Index fingers work this button on the front edge of a toy remote, one at each side (400,000 a year). It slides straight in by 0.25 mm and pushes a side-worked switch, which returns it.

Zero is the switch plunger's tip at rest, outward positive. The plunger's end is 2.6 mm wide and 0.95 mm high, and sits 0.6 mm below the middle of the button. The shell's opening is 12.9 mm wide and 6.5 mm high; the shell's outside lies about 4.5 mm out. Beside the opening stand two guide ribs, from 6.5 to 7.7 mm off the centre line, with their back faces at 1.35 mm.

The button drops in from the seam side before the shells close. It must not fall out, and at rest it must not press the switch. A hard push is 30 N.

The ribs offer their back faces as stops, so the button gets a flange that catches behind them. It is an ABS moulding.

The body is 12.4 x 6 mm, with 0.25 mm of play at each end of the opening. The whole key is 5.2 mm deep, so its face stands a little proud of the shell. The 1 mm flange is 14.8 mm wide and overlaps each rib by 0.9 mm. It rests 0.35 mm behind them, which keeps the switch free.

Two pockets from behind leave walls of about 1 mm and a 1.2 mm face, so most of it cools evenly. Between them a 1.0 mm web runs back to the plunger and carries the push. With its draft the web is 1.14 mm thick where it meets the face. That is 95% of the face's thickness, where 50 to 60% is usual, so a sink line may show down the middle of the button.

That web is the weak spot: 30 N on 1.0 x 0.95 mm is 32 MPa, close to what ABS bears. It needs a test; a wider web would be the remedy, at the price of a deeper sink line.

CAD program (CadQuery, mm):

```python
"""Shoulder key. The origin is the middle of its face; it is pressed toward -z."""

import cadquery as cq

DRAFT = 1
WALL = 1.0

SHOULDER_W = 12.4
SHOULDER_H = 6

shoulder = cq.Sketch().rect(SHOULDER_H, SHOULDER_W).vertices().fillet(0.8)
flange = cq.Sketch().rect(SHOULDER_H, SHOULDER_W + 2 * 1.2).vertices().fillet(0.8)

key = cq.Workplane("XY", origin=(0, 0, -4.2)).placeSketch(shoulder).extrude(4.2, taper=DRAFT)
key = key.union(cq.Workplane("XY", origin=(0, 0, -5.2)).placeSketch(flange).extrude(1.0))

# two pockets, with a web between them
pocket_length = SHOULDER_W / 2 - WALL - 0.5
pocket_y = 0.5 + pocket_length / 2
pockets = (
    cq.Workplane("XY", origin=(0, 0, -5.2))
    .pushPoints([(0, pocket_y), (0, -pocket_y)])
    .rect(SHOULDER_H - 2 * WALL, pocket_length)
    .extrude(4.0, taper=DRAFT)
)

result = key.cut(pockets)
```
